An enclosed solvent bench needs a wireway across its front, whose top is also the loading sill at z = 1,028 mm. Measure x from the cabinet's middle, y back from its front, z from the floor.

It fits between two legs 1,654 mm apart, which reach back to y = 51. A plate welded into each end closes it there, and a front panel closes its front; the panel's flanges end at y = 13, with outer faces at z = 1,028 and 833. The deck starts at y = 82. Two drop flaps below, top edge z = 831 and rear edge y = 13, need a stop. Their latch bolts rise behind it to z = 827, from y = 15.5.

A 15.8 mm bore conduit comes down at x = −390, y = 64. A cable leaves downward at x = 0, y = 64, in a grommet for a 12 mm hole. Nitrogen taps sit in the back at x = −770 and −740, z = 859. Solvent may splash it. Twelve a year.

Sill, wireway and flap stop all lie along the front, so one folded section does all three. It is 1.52 mm 304 sheet, laser-cut and bent three times, which suits 12 a year and bears solvent splashes. The front stays open because the front panel closes it.

The section is 1,653 mm long. At 1,654 mm, the whole width between the legs, it would have no room to go in. The weld to each leg fills a gap of 0.5 mm.

The back stands at y = 80, 2 mm short of the deck. The floor's underside is at z = 841, 8 mm above the panel's lower edge. The lip that hangs from it therefore meets the panel's flange as well as the flaps.

The lip reaches down to z = 822. The flaps overlap it by 9 mm and the latch bolts catch it by 5 mm. Being 1.52 mm thick, it leaves the bolts 1 mm behind it.

The conduit's hole matches its 15.8 mm bore, so the wires meet no step. The cable's hole is 12 mm for its grommet, and the two gas taps are 3 mm holes.

CAD program (OpenSCAD, mm):

```openscad
// Roll box. The nitrogen-purged wireway behind the front panel; its top is the sill, its lip stops the flaps.
// The origin is the middle of the sill's front edge, at y = 13 and z = 1028 on the cabinet.

$fn = 96;

SKIN = 1.52;
TUBE = 38;
STUB_BORE = 15.8;
WIDTH = 1730;
SILL_Z = 1028;
INNER = WIDTH / 2 - TUBE;
SPAN = 2 * INNER;
WELD_GAP = 0.5;  // at each leg, so that the section goes in between them
MULLION_X = 390;
PAN = 13;
ROLL_Z = 833;
ROLL_BOX_Y = 80;
LIP_Z = 822;
TAP_HOLE = 3;
ROLL_TAPS = [[-770, 859], [-740, 859]];
LEAD_HOLE = 12;
CONDUIT_AT = [-MULLION_X, 64];
ROLL_LOW = ROLL_Z + 8;

deep = ROLL_BOX_Y - PAN;
low = ROLL_LOW - SILL_Z;
lip = LIP_Z - SILL_Z;
eps = 0.1;

// Bends: inside radius of one thickness, outside radius of two.
inside = SKIN;
outside = 2 * SKIN;
lip_bend = [outside, low + SKIN - outside];
floor_bend = [deep - outside, low + outside];
top_bend = [deep - outside, -outside];

function arc(centre, r, from, to, steps = 24) =
    [for (i = [0 : steps])
        let (a = from + (to - from) * i / steps)
        centre + r * [cos(a), sin(a)]];

// The folded sheet, seen along x: y across, z up.
module section() {
    polygon(concat(
        [[SKIN, lip]],
        arc(lip_bend, inside, 180, 90),
        arc(floor_bend, outside, -90, 0),
        arc(top_bend, outside, 0, 90),
        [[0, 0], [0, -SKIN]],
        arc(top_bend, inside, 90, 0),
        arc(floor_bend, inside, 0, -90),
        arc(lip_bend, outside, 90, 180),
        [[0, lip]]
    ));
}

// Round cutters through a sheet that spans span[0] to span[1] in z.
module holes(d, span, at) {
    for (p = at)
        translate([p[0], p[1], span[0] - eps])
            cylinder(d = d, h = span[1] - span[0] + 2 * eps);
}

difference() {
    rotate([90, 0, 90])
        linear_extrude(height = SPAN - 2 * WELD_GAP, center = true)
            section();

    rotate([90, 0, 0])
        holes(TAP_HOLE, [-deep, SKIN - deep], [for (p = ROLL_TAPS) p - [0, SILL_Z]]);
    holes(STUB_BORE, [-SKIN, 0], [CONDUIT_AT - [0, PAN]]);
    holes(LEAD_HOLE, [low, low + SKIN], [[0, CONDUIT_AT[1] - PAN]]);
}
```
